Two posts tie the landing gear of a 25 kg hexacopter to the tray that holds its batteries.

- Each stands upright between a floor plate below and the tray's underside, 101 mm above.
- Both neighbours have 4.5 mm holes for M4 on the post's axis.
- The screw from below reaches 8 mm past the floor plate; the one from above reaches 8.5 mm past the tray.
- A level touchdown at 1 m/s pushes each post with 430 N. In flight the gear and the parcel pull on it far less.
- The inside of the hull is damp and salty.
- Number needed: 60 a year.

The post is a plain turned bar of 6061-T6, 10 mm across and 101 long, tapped at both ends. Strength doesn't set the diameter: round a 4 mm thread 66 mm² remain, so 430 N makes 6.5 MPa, and a bar this short is far from buckling. 10 mm leaves 3 mm of wall round the M4 and a ring for the thin plates to bear on.

The length matters more, as it sets the tray's height, so both faces are turned square. Threads run 11 mm deep in tapping holes of 15. The screws need 8 and 8.5, so neither can bottom before it clamps. Half-millimetre chamfers keep the edges from digging into the plates.

CAD program (CadQuery, mm):

```python
"""Front pillar."""

import cadquery as cq

SEAM = 510  # height of the arm axes and of the hull's seam
HULL_DEPTH = 152  # seam to the underside of the floor
FLOOR = SEAM - HULL_DEPTH
PLATE_T = 2
TRAY_FLOOR = 466
PILLAR_D, PILLAR_THREAD, PILLAR_HOLE, FLOOR_PLATE = 10, 11, 15, FLOOR + 5
DECK = FLOOR_PLATE + PLATE_T  # top of the floor plate, on which the post stands
FRONT_PILLAR = TRAY_FLOOR - DECK

length = FRONT_PILLAR

post = cq.Workplane("XY").circle(PILLAR_D / 2).extrude(length)
post = post.edges("%CIRCLE").chamfer(0.5)
for end in ("<Z", ">Z"):
    post = (
        post.faces(end)
        .workplane()
        .cboreHole(3.3, 4, PILLAR_THREAD, depth=PILLAR_HOLE)  # M4
    )

result = post
```
